Each wheel of a skateboard truck turns on two sealed bearings whose inner rings are clamped on a 7.94 mm axle. The inner ring has an 8 mm bore and is 12.5 mm across; right outside it the rubber seal begins, only 0.3 mm below the ring's face. On one side of the wheel the hanger's end, 17 mm across, could rub on that seal, and on the other the axle nut, 12.7 mm across flats, could do so with its corners. Design the part that goes in each of these places and passes the clamp to the inner ring alone. The axle's length leaves up to 1.2 mm for each. It gets wet. Four to a truck makes 400,000 a year.

A flat ring is enough, if it is narrower than the bearing's inner ring. At 12 mm across it lies 0.25 mm inside the ring's edge all round. The hole is 8.1 mm, so it can sit at most 0.08 mm off centre on the axle and still never reaches the seal.

The thickness is 0.91 mm, which holds the hanger and the nut well clear of the seal and stays within the room on the axle.

At 400,000 a year it is stamped from DC01 strip. Hole and outline are cut in one stroke of a compound die, which keeps them concentric. Tumbling takes off the burrs, which would otherwise tilt the bearing's ring, and zinc plating guards against rust.

The part in FreeCAD (millimetres):

```python
"""Axle washer."""

import FreeCAD as App
import Part
from FreeCAD import Vector

WASHER_D, WASHER_HOLE, WASHER_T = 12, 8.1, 0.91

half = Part.makeCylinder(WASHER_D / 2, WASHER_T / 2).cut(
    Part.makeCylinder(WASHER_HOLE / 2, WASHER_T / 2)
)
result = half.fuse(half.translated(Vector(0, 0, -WASHER_T / 2)))

Part.show(result)
```
